Design the soft hand surface for the left half of a handheld welding tool of up to 7 kg, which a fabricator holds by its pistol grip for an hour at 0 to 40 °C, so that the whole 69 N (7 kg x 9.81) may drag along it. It fills a pocket 1.2 mm deep in a PA6-GF30 half shell, flush with the shell's curved outside at its edges and ending at the seam on the tool's middle plane; five holes, about 4.2 x 2.2 mm at the pocket's floor and 4.8 x 2.8 mm inside, pass through the 1.8 mm of wall that remains. From the uppermost hole the others lie 9 mm forward and 19 down, 13 rearward and 21 down, 27 rearward and 116 down, and 31 rearward and 141 down, the pocket reaches from about 18 mm above it to 165 mm below, and 3,000 are needed a year.

The hand pulls along this surface with up to 69 N, so it must neither slip nor peel. I injection mould it in TPE straight on to the finished shell, in a grade that bonds to nylon, which saves gluing a curved sheet into its pocket. At 1.2 mm it fills the pocket flush and leaves no edge for the hand to lift.

The bond has a second hold. TPE runs into the five holes and sets as plugs that widen inward by 10° a side, so they resist a straight pull if the bond lets go. They widen by only 0.3 mm a side, though, and soft TPE narrows as it stretches, so a hard pull can still draw them out: they back the bond, but can't replace it.

Five ribs on the grip, 16 mm long, 2.4 mm wide and 1.1 mm high, lie across it at 13.5 mm pitch, because the tool's weight pulls along the grip. Five more, 28 to 8 mm long as seen from the side, stand on the cheek above.

The model, in CadQuery:

```python
"""Left grip skin.

x points rearward along the tool's barrel, z up from the barrel's axis, and -y to the left, out from the seam at y = 0.
The uppermost hole lies at x = 386, z = 13.
"""

import math
import cadquery as cq

RIB_DRAFT = 0.6
WALL = 3
SKIN = 1.2  # elastomer over the rear cheek and the grip
JOINT_X, JOINT_LEAN = 264, 20  # where the shell ends in front, and how far that end leans
KEEL_BLEND, NECK_BLEND = 12, 4
HEAD_ROWS = [
    (-73, 18, 26, 19, 384, 397, 11),
    (-62, 25, 36, 26, 398, 412, 15),
    (-54, 31, 42, 32, 411, 425, 18),
    (-46, 37.5, 45.5, 39, 422, 436, 24),
    (-36, 43, 47.5, 44.5, 432, 441, 32),
    (-22, 45, 49, 47.5, 432, 441, 35),
    (-4, 45.5, 49.5, 48.5, 419, 437.5, 27),
    (14, 45.5, 49.5, 48.5, 402, 433, 18),
    (28, 45, 49.5, 48.5, 391, 429.5, 11),
    (35, 44.5, 49, 48, 404, 431.5, 20),
    (43, 44, 48.5, 47.5, 414, 433, 29),
    (54, 42.5, 47, 46, 412, 426, 31),
    (63, 39.5, 44, 43.5, 406, 417.5, 30),
    (70, 34, 39, 39.5, 400.5, 410, 28),
    (77, 26, 30, 32, 392, 400, 22),
]
HEAD_FRONT, HEAD_MIDDLE = 224, 305
KEEL_ROWS = ((215, -45, 7), (240, -51.5, 8), (262, -58, 10), (290, -66, 13), (320, -70, 15), (360, -68, 15), (400, -61, 13), (450, -47, 8))
LOOP_ROWS = [
    (378, -50, 437, -36, 24, 13, 17),
    (382.5, -67, 435, -56, 19, 12, 16),
    (386, -84, 432, -74, 18, 11, 16),
    (390.5, -112, 437.5, -104, 18, 11, 16),
    (396, -141, 445, -135, 18, 11, 16),
    (398, -154, 446.5, -155, 19, 11, 14),
    (395, -161, 424, -174, 18.5, 9, 11),
    (387, -165, 398, -187, 18.5, 8, 9),
    (376, -166, 370, -191, 19.5, 9, 10),
    (366, -157, 336, -182.5, 22, 14, 12),
    (355, -141, 296, -171, 24.5, 18, 14),
    (345.5, -119, 256, -146, 26, 20, 14),
    (337.5, -93, 250, -98, 27, 20, 10),
    (339, -74, 252, -72, 27.5, 20, 10),
    (348, -50, 256, -50, 28, 20, 10),
]
SKIN_LINE = [(382, 30.5), (400, 28), (470, 30), (470, -130), (413, -153), (400, -86), (410, -82.5), (422, -54.5), (423, -40), (406.5, -18), (365.5, -15)]
CHEEK_RIBS = [(397, 425, 23.5), (405, 428, 13), (413, 430, 3), (421, 433, -7), (428, 436, -17)]  # from x, to x, z
SKIN_KEYS, SKIN_KEY_W = [(386, 13, 48.5), (377, -6, 48.7), (399, -8, 48.5), (413, -103, 18), (417, -128, 18)], 2  # x, z, half width of the shell there
GRIP_RIB, GRIP_RIB_PITCH, GRIP_RIBS, GRIP_LEAN, RIB_H = (415.5, -87.5), 13.5, 5, 10, 1.1
DISPLAY_X = 349


def polar(radius, angle, about=(0, 0)):
    return about[0] + radius * math.cos(math.radians(angle)), about[1] + radius * math.sin(math.radians(angle))


def rounded(points, radius):
    """An outline with all its sharp corners rounded."""
    return cq.Sketch().polygon([*points, points[0]]).vertices().fillet(radius)


def smooth(rows, count):
    """Rows at even steps, on curves through the given ones that never overshoot them."""
    steps = [math.dist(a, b) for a, b in zip(rows, rows[1:])]
    rates = [[(v - u) / h for u, v in zip(a, b)] for a, b, h in zip(rows, rows[1:], steps)]
    slopes = [rates[0], *([2 * p * q / (p + q) if p * q > 0 else 0 for p, q in zip(a, b)] for a, b in zip(rates, rates[1:])), rates[-1]]
    out = []
    for i in range(count):
        s, k = i * sum(steps) / (count - 1), 0
        while k < len(steps) - 1 and s > steps[k]:
            s, k = s - steps[k], k + 1
        t, h = s / steps[k], steps[k]
        weights = ((1 + 2 * t) * (1 - t) ** 2, t * t * (3 - 2 * t), t * (1 - t) ** 2 * h, t * t * (t - 1) * h)
        out.append([sum(w * v for w, v in zip(weights, column)) for column in zip(rows[k], rows[k + 1], slopes[k], slopes[k + 1])])
    return out


def eased(corners, setbacks):
    """Control points of an open outline whose inner corners are rounded over their setbacks."""
    points = [corners[0]]
    for before, corner, after, back in zip(corners, corners[1:], corners[2:], setbacks):
        first, last = (corner + (p - corner) * min(back / (p - corner).Length, 0.36) for p in (before, after))
        points += [first, corner, last]
    return points + [corners[-1]]


def inset(net, normals, depth):
    """The net of control points moved inward by a wall's depth, each section staying in its plane."""
    out = []
    for i, (ring, normal) in enumerate(zip(net, normals)):
        turn, moved = math.copysign(1, normal.cross(ring[-1] - ring[0]).dot(ring[0] - ring[len(ring) // 2])), []
        for j, point in enumerate(ring):
            near = ring[max(j - 1, 0) : j + 2]
            legs = [(b - a).normalized() for a, b in zip(near, near[1:])]
            along = (legs[0] + legs[-1]).normalized()
            inward = normal.cross(along) * turn
            run = net[min(i + 1, len(net) - 1)][j] - net[max(i - 1, 0)][j]
            steep = min(math.hypot(1, run.dot(inward) / run.dot(normal)), 1.8)
            moved.append(point + inward * (depth * steep / along.dot(legs[0])))
        out.append(moved)
    return out


def control_spline(ring):
    """The uniform cubic spline with these control points, drawn through its points at the knots."""
    last = len(ring) - 3
    points = [ring[0]]
    for k in range(1, last):
        low, high = max(k - 2, 0), min(k + 2, last)
        before = ring[k] + (ring[k + 1] - ring[k]) * ((k - low) / (k + 1 - low))
        after = ring[k + 1] + (ring[k + 2] - ring[k + 1]) * (1 / (high - k + 1))
        points.append((before + after) * 0.5)
    points.append(ring[-1])
    tangents = [(ring[1] - ring[0]) * 3, (ring[-1] - ring[-2]) * 3]
    return cq.Edge.makeSpline(points, tangents=tangents, parameters=[float(k) for k in range(last + 1)], scale=False)


def half_body(net, normals, depth):
    """The left half of a body lofted through smooth sections; with depth, what lies that far under its surface."""
    rings = inset(net, normals, depth) if depth else net
    wires = [cq.Wire.assembleEdges([control_spline(ring), cq.Edge.makeLine(ring[-1], ring[0])]) for ring in rings]
    right = cq.Workplane("XY").box(1200, 200, 1200, centered=(True, False, True))
    return cq.Workplane(obj=cq.Solid.makeLoft(wires)).cut(right)


def below_keel(depth):
    """All that lies below the crowned underside of the head."""
    wires = []
    for x, middle, change in smooth(KEEL_ROWS, 14):
        z = middle + depth
        left, right = cq.Vector(x, -50, z + change), cq.Vector(x, 50, z + change)
        frame = [right, cq.Vector(x, 50, -110), cq.Vector(x, -50, -110), left]
        crown = cq.Edge.makeBezier([left, cq.Vector(x, 0, z - change), right])
        wires.append(cq.Wire.assembleEdges([crown, *(cq.Edge.makeLine(a, b) for a, b in zip(frame, frame[1:]))]))
    return cq.Workplane(obj=cq.Solid.makeLoft(wires))


def blended(body, radius, place):
    """The body with its crease at this place rounded."""
    crease = min(body.edges().vals(), key=lambda edge: (edge.positionAt(0.5) - cq.Vector(*place)).Length)
    return body.newObject([crease]).fillet(radius)


def head_loft(depth):
    net = []
    for z, front, middle, rear, corner, back, across in smooth(HEAD_ROWS, 26):
        plan = [(HEAD_FRONT, 4), (HEAD_FRONT, -front), (HEAD_MIDDLE, -middle), (corner, -rear), (back, -across), (back + (across + 4) / 9, 4)]
        net.append(eased([cq.Vector(x, y, z) for x, y in plan], (6, 45, 9, 9)))
    lean = math.radians(JOINT_LEAN)
    joint = cq.Plane(origin=(JOINT_X, 0, 0), xDir=(0, 1, 0), normal=(-math.cos(lean), 0, math.sin(lean)))
    nose = cq.Workplane(joint).rect(400, 400).extrude(200)
    return half_body(net, [cq.Vector(0, 0, 1)] * len(net), depth).cut(nose)


def head(depth):
    return blended(head_loft(depth).cut(below_keel(depth)), KEEL_BLEND - depth, (DISPLAY_X, -30, -65))


def grip_loop(depth):
    net, normals, side = [], [], cq.Vector(0, -1, 0)
    for xi, zi, xo, zo, half, inner, outer in smooth(LOOP_ROWS, 34):
        a, b = cq.Vector(xi, 0, zi), cq.Vector(xo, 0, zo)
        way = (b - a).normalized()
        shape = [(-0.2, -0.02), (0.2, 0), (0.62, 0.17), (0.95, 0.6), (1, 1.1)]
        first = [a + side * (half * out) + way * (inner * on) for out, on in shape]
        last = [b + side * (half * out) - way * (outer * on) for out, on in shape]
        net.append([*first, (first[-1] + last[-1]) * 0.5 + side * ((first[-1] - last[-1]).Length / 80), *last[::-1]])
        normals.append(way.cross(side))
    return half_body(net, normals, depth)


def shell_body(depth):
    """Head and grip loop of the left shell as one full body."""
    x, z, _, _, half, _, _ = LOOP_ROWS[1]
    return blended(head(depth).union(grip_loop(depth)), NECK_BLEND + depth, (x + 20, -half, z))


def skin_field():
    """The skin's outline, thickening from the seam toward the wall."""
    return cq.Workplane("XZ", origin=(0, 1, 0)).placeSketch(rounded(SKIN_LINE, 2)).extrude(61, taper=-RIB_DRAFT)


def skin_keys():
    """The dovetailed plugs by which a skin holds in its shell's wall."""
    length = WALL + 1 - SKIN / 2
    spread = 2 * length * math.tan(math.radians(10))
    return [
        cq.Workplane("XZ", origin=(x, WALL + 1 - half, z)).rect(2 * SKIN_KEY_W + spread, SKIN_KEY_W + spread).extrude(length, taper=10)
        for x, z, half in SKIN_KEYS
    ]


def bar(a, b):
    outline = [(a[0], a[1] - 1.2), (b[0], b[1] - 1.2), (b[0], b[1] + 1.2), (a[0], a[1] + 1.2)]
    return cq.Workplane("XZ", origin=(0, -2, 0)).placeSketch(rounded(outline, 1)).extrude(58)


def skin_ribs():
    cheek, grip = head_loft(-RIB_H), grip_loop(-RIB_H)
    middles = [polar(k * GRIP_RIB_PITCH, GRIP_LEAN - 89, GRIP_RIB) for k in range(GRIP_RIBS)]
    ribs = [bar((x0, z), (x1, z)).intersect(cheek) for x0, x1, z in CHEEK_RIBS]
    return ribs + [bar(polar(-8, GRIP_LEAN, at), polar(8, GRIP_LEAN, at)).intersect(grip) for at in middles]


def make_left_grip_skin():
    skin = shell_body(0).intersect(skin_field())
    for rib in skin_ribs():
        skin = skin.union(rib)
    skin = skin.cut(shell_body(SKIN))
    head_core, grip_core = head_loft(WALL), grip_loop(WALL)
    for key in skin_keys():
        skin = skin.union(key.cut(head_core).cut(grip_core))
    return skin


result = make_left_grip_skin()
```
